The bottom cover of a pool robot's watertight electrics box also carries the battery and board, which come out with it. Datum: centre of the box's sealing face, z up into the box.

- Box: opening 78 x 255 mm, flange 110 x 287. Pilot holes for 3.5 mm screws at (±47.5, ±27), (±47.5, ±82) and (±38, ±137.5).
- Seal: a 3 mm round rubber cord on a centre line of 80.5 x 257.5, radius 7.75, to be squeezed 20 to 25%.
- Water outside: 0.3 bar, chlorinated.
- Battery 71 x 130 x 38, 720 g, centred at y -38. A strap over it has 4.5 mm holes 146 apart. Foam pads on its top and ends press to 2 mm.
- Board 70 x 80, centred at y 84, holes at ±30, ±35 from its centre. A 36 x 40 x 12 drying pouch lies under it.
- Below, a hatch lies at z -12.5, with ribs up to z -9.7 at y 0, ±55 and ±110.
- 20,000 a year.

Flatness at the seal decides this part. The water pushes with about 620 N over the area inside the cord. A plain 3.5 mm plate spanning 86 mm would bow by over 1 mm. Ten cross ribs outside, 2.2 x 6 mm and at most 28 mm apart, bring that to about 0.3 mm, at roughly 14 MPa. They stand between the hatch's ribs.

Glass-filled polypropylene is stiff enough and stands chlorine. Injection moulding forms the groove, posts and pockets in one shot.

The groove is 2.3 mm deep, so the cord is squeezed by 0.7 in 3, or 23%. The outer wall of the groove meets the box and stops the screws from crushing the cord further. The inner wall rises 3 mm into the opening and locates the cover.

Two hollow posts take the battery strap, 40 mm above the floor. Upright walls back the end pads, and low ribs hold the battery sideways. Four 12 mm posts hold the board over the pouch, which lies in a shallow frame.

The model, in build123d:

```python
"""Box cover. Carries the battery and the board, so that both come out with it. Ribs on its outside keep it flat on the gasket.
The box's sealing face, the brief's z 0, lies at z = 27 here."""

import math
from build123d import *

DRAFT = 0.6  # usual draft of the mouldings
PILOT = 3.3
BOSS = 9.4
SMALL_PILOT = 2.3
BOX_X = 42.5
BOX_Y = 131
BOX_Z = 27
BOX_WALL = 3.5
BOX_R = 10
BOX_FLANGE = 12.5
BOX_SCREWS = [(sx * x, sy * y) for x, y in ((47.5, 27), (47.5, 82), (38, 137.5)) for sx in (-1, 1) for sy in (-1, 1)]
CORD_GROOVE = 2.3
COVER_Z, COVER_RIB, COVER_RIB_YS = BOX_Z - CORD_GROOVE - BOX_WALL, (2.2, 6), (13.5, 41, 68, 96, 121)
BATTERY = (71, 130, 38)
BATTERY_Y = -38
STRAP_Y = 73
END_PAD = (32, 3, 20)
PAD_GAP = 2
BATTERY_Z = COVER_Z + BOX_WALL
STRAP_Z = BATTERY_Z + BATTERY[2] + PAD_GAP
POUCH = (36, 40, 12)
BOARD_Y = 84
BOARD_Z = BATTERY_Z + POUCH[2]
BOARD_HOLES = [(x, y) for x in (-30, 30) for y in (-35, 35)]


def slope(length, draft=DRAFT):
    return abs(length) * math.tan(math.radians(draft))


def oblong(x0, x1, y0, y1, r=0.0):
    return [(x0, y0, r), (x1, y0, r), (x1, y1, r), (x0, y1, r)]


def centred(x, y, r=0.0):
    return oblong(-x, x, -y, y, r)


def outline(corners, z=0.0, inset=0.0):
    """A closed wire through corners (x, y, radius), anticlockwise, moved inward by inset."""
    points, bends = [Vector(x, y, z) for x, y, _ in corners], []
    for k, p in enumerate(points):
        a, b = (p - points[k - 1]).normalized(), (points[(k + 1) % len(points)] - p).normalized()
        turn = math.atan2(a.cross(b).Z, a.dot(b))
        inward = Vector(-a.Y - b.Y, a.X + b.X).normalized()
        p, way = p + inward * (inset / math.cos(turn / 2)), math.copysign(1, turn)
        r = max(corners[k][2] - way * inset, 0.2) if corners[k][2] else 0
        reach = r * math.tan(abs(turn) / 2)
        bends.append((p - a * reach, p + inward * (way * r * (1 / math.cos(turn / 2) - 1)), p + b * reach))
    edges = []
    for (start, middle, end), following in zip(bends, bends[1:] + bends[:1]):
        if (end - start).length > 1e-6:
            edges.append(Edge.make_three_point_arc(start, middle, end))
        if (following[0] - end).length > 1e-6:
            edges.append(Edge.make_line(end, following[0]))
    return Wire(edges)


def drafted(corners, z0, z1, inset=0.0, draft=DRAFT):
    """A prism that has its outline at z0 and narrows toward z1."""
    return Solid.make_loft([outline(corners, z0, inset), outline(corners, z1, inset + slope(z1 - z0, draft))], ruled=True)


def half_section(*points):
    """Half the section of a round piece, as (radius, z)."""
    return Face(Wire.make_polygon([(r, 0, z) for r, z in points]))


def peg(d, root, tip, draft=DRAFT, lead=0.0):
    """A boss or core pin along z, d across at its tip; lead widens a hole's mouth."""
    r, way = d / 2 + slope(tip - root, draft), math.copysign(1, tip - root)
    mouth = [(r + lead, root), (r, root + way * lead)] if lead else [(r, root)]
    return Solid.revolve(half_section((0, root), *mouth, (d / 2, tip), (0, tip)), 360, Axis.Z)


BOX_PLAN = centred(BOX_X, BOX_Y, BOX_R)

top, plan, (rib, deep), end = BATTERY_Z, centred(BOX_X + BOX_FLANGE, BOX_Y + BOX_FLANGE, BOX_R), COVER_RIB, BATTERY[1] / 2 + PAD_GAP
with BuildPart() as cover:
    add(drafted(plan, top, COVER_Z - 3.4))
    add(drafted(plan, COVER_Z - 3.4, COVER_Z, 2), mode=Mode.SUBTRACT)
    with Locations(*[(0, k * y) for y in COVER_RIB_YS for k in (-1, 1)]):
        add(drafted(centred(BOX_X + BOX_FLANGE - 1.5, rib / 2), COVER_Z + 1, COVER_Z - deep))
    for x in (-26, 0, 26):
        add([drafted(oblong(x - rib / 2, x + rib / 2, *sorted((k * COVER_RIB_YS[-1], k * (BOX_Y + BOX_FLANGE - 1.5)))), COVER_Z + 1, COVER_Z - deep + 0.5) for k in (-1, 1)])
    add(drafted(BOX_PLAN, top, BOX_Z, -2.4) - drafted(BOX_PLAN, BOX_Z, top, -0.15))  # outer wall of the gasket's groove
    add(drafted(BOX_PLAN, top, BOX_Z + 3, BOX_WALL + 0.25) - drafted(BOX_PLAN, BOX_Z + 3, top, BOX_WALL + 2.2))  # inner wall, which locates the box
    with Locations(*BOX_SCREWS):
        add(peg(8, top - 1, BOX_Z))
        add(peg(3.8, BOX_Z, COVER_Z), mode=Mode.SUBTRACT)
    with Locations((0, BATTERY_Y)):  # flat walls for the pads on the battery's ends, and behind them the strap's posts
        add([drafted(oblong(-END_PAD[0] / 2 - 2, END_PAD[0] / 2 + 2, *sorted((k * (end - 0.2), k * (end + 2.2)))), top - 1, top + 31) for k in (-1, 1)])
    with Locations((0, BATTERY_Y - 45), (0, BATTERY_Y + 45)):  # ribs beside the battery
        add([drafted(oblong(*sorted((k * (BATTERY[0] / 2 + 0.45), k * (BOX_X - 4.6))), -1, 1), top - 1, BOX_Z + 2.5) for k in (-1, 1)])
    with Locations((0, BATTERY_Y - STRAP_Y), (0, BATTERY_Y + STRAP_Y)):
        add(peg(BOSS, top - 1, STRAP_Z))
        add([peg(PILOT, STRAP_Z, STRAP_Z - 14, lead=0.4), peg(4.6, COVER_Z, STRAP_Z - 17)], mode=Mode.SUBTRACT)
    with Locations(*[(x, BOARD_Y + y) for x, y in BOARD_HOLES]):
        add(peg(6.4, top - 1, BOARD_Z))
        add(peg(SMALL_PILOT - 0.1, BOARD_Z, top + 1, lead=0.3), mode=Mode.SUBTRACT)
    pocket = oblong(-POUCH[0] / 2, POUCH[0] / 2, BOARD_Y - POUCH[1] / 2, BOARD_Y + POUCH[1] / 2)  # for the desiccant
    add(drafted(pocket, top, top + 6, -2) - drafted(pocket, top + 6, top, -0.1))

result = cover.part
```
